This is the turning plug in the glass stopcock of a separating funnel. The operator sets the flow with it by hand. Lengths run along its axis from the middle of the glass barrel, positive towards the wide end.

- The barrel is 30 mm long and tapers 1 to 5, with 18.8 mm at its wide end. Its 4 mm bore crosses at 0.
- At the narrow end sit a 2 mm washer with a D-shaped hole, an O-ring of 8 × 2.5 mm squeezed to 2 mm, and an M8 nut 9 mm high. They draw the plug in, and the nut mustn't loosen as the plug turns.
- A cross handle, 8 mm thick with a knurled seat, 6 mm at its tips and 40 mm long, is pushed in at the wide end. It must show which way the bore points.
- Turning takes about 0.2 N m.
- Plug and handle must pass a 76 mm opening centred on the barrel's middle.
- It meets water, acids and chlorinated solvents, with no grease.
- 720 a year.

Ungreased glass and chlorinated solvents lead to PTFE, which slides dry and resists both. The plug is turned from rod. Taper and thread are cut in one clamping, so that the nut pulls it in straight.

The taper is 0.03 mm under the barrel's radius. The nut draws that out with 0.3 mm of travel. The taper stops 1 mm short of the barrel's narrow end, so the washer still bears on glass and not on the plug.

The 8 mm stem runs to -31 and has an M8 thread. A flat 3.2 mm from its axis turns the D-holed washer along with the plug, so the glass doesn't drag on the nut.

The 15 mm head ends at 35. Its 8 mm cross hole lies at 28, parallel to the 4 mm bore, so the handle points along the flow. With the handle across, its tips reach 37 mm from the barrel's middle and pass the opening's 38 mm radius.

CAD program (CadQuery, mm):

```python
"""Cock plug."""

import cadquery as cq

COCK_D = 18.8
COCK_L = 30
COCK_TAPER = 1 / 5
COCK_BORE = 4
COCK_PLAY = 0.03
PLUG_HEAD_D, PLUG_END, PLUG_TAIL, PLUG_THREAD, PLUG_FLAT, HANDLE_AT = 15, 35, 31, 8, 3.2, 28
HANDLE_D = 8


def cock_r(along):
    """The stopcock's taper, measured from the middle of its barrel."""
    return (COCK_D + (along - COCK_L / 2) * COCK_TAPER) / 2


PLUG_TAPER = [(cock_r(z) - COCK_PLAY, z) for z in (1 - COCK_L / 2, COCK_L / 2 + 4)]  # fits the 18.8/30 barrel; the nut draws the play out
PLUG_STEM = [(PLUG_THREAD / 2 - 0.8, -PLUG_TAIL), (PLUG_THREAD / 2, 0.8 - PLUG_TAIL), (PLUG_THREAD / 2, PLUG_TAPER[0][1])]
PLUG_HEAD = [(PLUG_HEAD_D / 2, PLUG_TAPER[1][1] + 3), (PLUG_HEAD_D / 2, PLUG_END - 1), (PLUG_HEAD_D / 2 - 1, PLUG_END)]

plug = (
    cq.Workplane("XZ")
    .polyline([(0, -PLUG_TAIL), *PLUG_STEM, *PLUG_TAPER, *PLUG_HEAD, (0, PLUG_END)])
    .close()
    .revolve(360, (0, 0), (0, 1))
)
bore = cq.Workplane("YZ").circle(COCK_BORE / 2).extrude(COCK_D, both=True)
# the handle lies along the bore, and shows the way
handle_hole = cq.Workplane("YZ").center(0, HANDLE_AT).circle(HANDLE_D / 2).extrude(COCK_D, both=True)
# turns the washer, so that the nut stays set
flat = cq.Workplane("XY", origin=(0, PLUG_FLAT, -PLUG_TAIL)).box(
    2 * PLUG_THREAD, PLUG_THREAD - PLUG_FLAT, PLUG_TAPER[0][1] + PLUG_TAIL, centered=(True, False, False)
)

result = plug.cut(bore).cut(handle_hole).cut(flat)
```
